The top stem of a hand-held rubber hardness gauge houses the measuring spring and its adjuster, guides the inner end of a 4 mm spindle, and screws into test stands that load it with 1 kg. From a 10.5 mm spot face on the case, outward positive, it enters an 8 mm hole through 6.5 mm of wall; a bronze bush, 6 mm in diameter and 4 mm long, guides the spindle from -10.5 to -6.5 mm; the spring, 4.1 mm outside, lies from -5.3 to 6.2 mm and pushes with up to 8.7 N on an M5 x 0.5 adjuster, which is turned from the outer end at 18 mm and has to be locked from the side. Stands with an M7 x 0.5 internal thread, or a dust cap with the same thread, seat 14 mm out, and 3,000 stems are needed a year.

Two threads, a spring chamber and a bearing seat have to share one axis, so the stem is turned from 303 stainless bar, then cross drilled for the adjuster's lock and polished.

A 0.03 mm press holds it in the case, up to a 10 mm shoulder. The spigot runs on past the wall at 7.8 mm, and the bush sits in that part, where the press can't close its bore.

The 4.5 mm bore leaves the spring 0.2 mm a side, so it can't bow far, and is also the core size of the M5 x 0.5 thread, tapped 6 mm deep.

The M7 thread lies outside the M5 one. The thinnest wall, 0.65 mm, is at the M7's relief, which takes the spring's push on the adjuster: 8.7 N / 11.5 mm² = 0.8 MPa.

Below the thread the neck is 8 mm, which gives stand and cap a shoulder to seat on. Its 1.75 mm wall takes an M1.6 lock screw 11.5 mm out, so the adjuster can be locked without reaching under the cap.

CAD program (OpenSCAD, mm):

```openscad
// Upper stem.

$fn = 96;

PRESS = 0.03;
EDGE = 0.2;
RELIEF_W = 1.1;
CASE_BORE = 42;
STEM_HOLE = 8;
SPOT_Y = 27.5;
NECK_D = 8;
CAP_Y = 41.5;
GRUB_D = 1.6;
GRUB_Y = 39;
STEM_D = 10;
STEM_BORE = 4.5;
SHOULDER_L = 2;
BUSH_D = 6;
BUSH_L = 4;
// M7 x 0.5, the thread that goes into a test stand
STAND_D = 7;
STAND_PITCH = 0.5;
STAND_L = 4;
ADJUSTER_D = 5;
ADJUSTER_TAP = 6;
UPPER_L = CAP_Y + STAND_L - SPOT_Y;
WALL_L = SPOT_Y - CASE_BORE / 2;
UPPER_SPIGOT_L = WALL_L + BUSH_L;
eps = 0.01;

// A body of revolution about z, from the (diameter, z) corners of its section.
module turned(corners) {
    rotate_extrude()
        polygon([for (c = corners) [c[0] / 2, c[1]]]);
}

// The diameter of the groove in which a thread runs out.
function relief(d, pitch) = round((d - 1.4 * pitch) * 10) / 10;

// The corners of a stem's end: it is pressed only where it lies in the case's wall.
function spigot(length) = [
    [STEM_HOLE - EDGE, -length],
    [STEM_HOLE - EDGE, -WALL_L],
    [STEM_HOLE + PRESS, 2 * EDGE - WALL_L],
    [STEM_HOLE + PRESS, 0]
];

seat = UPPER_L - STAND_L;
neck = relief(STAND_D, STAND_PITCH);

difference() {
    turned(concat(
        [[STEM_BORE, -UPPER_SPIGOT_L]],
        spigot(UPPER_SPIGOT_L),
        [
            [STEM_D, 0],
            [STEM_D, SHOULDER_L],
            [NECK_D, SHOULDER_L],
            [NECK_D, seat],
            [neck, seat],
            [neck, seat + RELIEF_W],
            [STAND_D, seat + RELIEF_W],
            [STAND_D, UPPER_L - 2 * EDGE],
            [STAND_D - 4 * EDGE, UPPER_L],
            [STEM_BORE, UPPER_L]
        ]
    ));

    // adjuster's tapped hole
    translate([0, 0, UPPER_L - ADJUSTER_TAP])
        cylinder(d = ADJUSTER_D, h = ADJUSTER_TAP + eps);

    // bush's seat
    translate([0, 0, -UPPER_SPIGOT_L - eps])
        cylinder(d = BUSH_D, h = BUSH_L + eps);

    // grub screw's hole, through the -y wall only
    translate([0, -NECK_D / 2 - eps, GRUB_Y - SPOT_Y])
        rotate([-90, 0, 0])
            cylinder(d = GRUB_D, h = NECK_D / 2 + eps);
}
```
